Please design the piece that turns a motor's rotation into a 3 mm circle for a mixer head. Zero is the shaft's axis at the top of the motor bearing's inner ring (11.5 mm across); the fixed housing round the ring is level with it.

The 8 mm shaft ends at z 16, with a flat 1 mm deep towards +x from z 5 up. The head's post comes with two 8 × 19 × 6 bearings, 4 mm apart, on an axis at x -1.5. Their stack ends at z 34.8; below it the post and a 12 mm clip stick out 2 mm. A counterweight lies on z 35, with M3 screws at (9, ±8.5). A fan, 3 mm thick at its hub, sits just below it on a 30 mm seat with a flat at x 14. Its blades begin at 16.4 mm radius and end at z 8, with gaps towards +x and +y for a key.

Loads at 3,200 rpm: 25 N down, 1.1 N m of tilt, 0.016 N m of torque. 10,000 a year.

Shaft hole and bearing seat must be parallel and exactly 1.5 mm apart, so both have to be cut whatever the blank is. I turn it from 6061-T6 bar and bore the offset seat on the mill.

The body is 32 mm across, just inside the fan's blades. A nose 11 mm wide and 1.5 mm high stands on the bearing's inner ring, so the 25 N goes into the ring and nothing rubs on the housing. The shaft is gripped over 16 mm, two diameters. Two M4 set screws at z 8 face the blade gaps; the one on the flat carries the torque.

Both bearings share one bore, 16.2 mm deep for a 16 mm stack, so that the counterweight's screws don't load the balls. The wall beside it is 15 - 1.5 - 9.5 = 4 mm at the fan's seat, and 2.5 mm next to the M3 threads. A 16.5 mm relief, 2.5 mm deeper, clears the clip and the post's end.

The part in build123d (millimetres):

```python
"""Eccentric. Its nose stands on the inner ring of the motor's upper bearing, and it grips two diameters of the shaft."""

import math
from build123d import *

THROW = 1.5
WEIGHT_TAP = (3, 0.5, 9)
SHAFT_D = 8
SHAFT_FLAT = 7
ECCENTRIC_D = 32
ECCENTRIC_H = 35
NOSE_H = 1.5
SET_SCREW_Z = 8
LEAD_IN = 0.4
SET_SCREWS = [(0, SHAFT_FLAT - SHAFT_D / 2), (90, SHAFT_D / 2)]  # angle, and radius of the tip
FAN_SEAT_D = 30
FAN_FLAT = 14
FAN_HUB = 3
BEARING_D = 19
BEARING_W = 6
SPACER_L = 4
SEAT_D = BEARING_D - 0.01
BEARING_STACK, END_GAP = 2 * BEARING_W + SPACER_L, 0.2  # the gap keeps the counterweight's screws from loading the balls
WEIGHT_HOLE = 16.5
WEIGHT_SCREWS = [(9, -8.5), (9, 8.5)]
SHOULDER_D = 11
POCKET_H = BEARING_STACK + END_GAP
UP = (Align.CENTER, Align.CENTER, Align.MIN)
DOWN = (Align.CENTER, Align.CENTER, Align.MAX)


def tan(degrees):
    return math.tan(math.radians(degrees))


def tapped(d, pitch, depth):
    """A blind tapped hole downward from the current places, drilled three pitches deeper."""
    core, drilled = (d - pitch) / 2, depth + 3 * pitch
    Cylinder(d / 2, depth, align=DOWN, mode=Mode.SUBTRACT)
    Cylinder(core, drilled, align=DOWN, mode=Mode.SUBTRACT)
    with Locations((0, 0, -drilled)):
        Cone(0, core, core / tan(59), align=DOWN, mode=Mode.SUBTRACT)


def fan_seat(tight=0):
    """Round, with a flat that drives the fan."""
    with BuildSketch(mode=Mode.PRIVATE) as seat:
        Circle(FAN_SEAT_D / 2 - tight)
        with Locations((FAN_FLAT - tight, 0)):
            Rectangle(FAN_SEAT_D, FAN_SEAT_D, align=(Align.MIN, Align.CENTER), mode=Mode.SUBTRACT)
    return seat.sketch


shoulder = ECCENTRIC_H - FAN_HUB
with BuildPart() as eccentric:
    Cylinder(SHOULDER_D / 2, NOSE_H, align=UP)
    with Locations((0, 0, NOSE_H)):
        Cylinder(ECCENTRIC_D / 2, shoulder - NOSE_H, align=UP)
    chamfer(eccentric.edges().filter_by(GeomType.CIRCLE).group_by(SortBy.RADIUS)[-1].sort_by(Axis.Z)[0], 0.5)
    extrude(Pos(0, 0, shoulder) * fan_seat(), amount=FAN_HUB)
    Hole(SHAFT_D / 2 + 0.01)
    Cone(SHAFT_D / 2 + LEAD_IN, SHAFT_D / 2 - LEAD_IN, 2 * LEAD_IN, align=UP, mode=Mode.SUBTRACT)
    with Locations((-THROW, 0, ECCENTRIC_H)):
        Hole(SEAT_D / 2, POCKET_H)
        Hole(WEIGHT_HOLE / 2, POCKET_H + 2.5)  # clears the inner ring and the clip
        Cone(BEARING_D / 2 - LEAD_IN, BEARING_D / 2 + LEAD_IN, 2 * LEAD_IN, align=DOWN, mode=Mode.SUBTRACT)
    with Locations(*[(x, y, ECCENTRIC_H) for x, y in WEIGHT_SCREWS]):
        tapped(*WEIGHT_TAP)
    with Locations(*[Pos(0, 0, SET_SCREW_Z) * Rot(0, 0, angle) * Rot(0, 90, 0) for angle, _ in SET_SCREWS]):
        Cylinder(2, ECCENTRIC_D, align=UP, mode=Mode.SUBTRACT)  # M4 set screws

result = eccentric.part
```
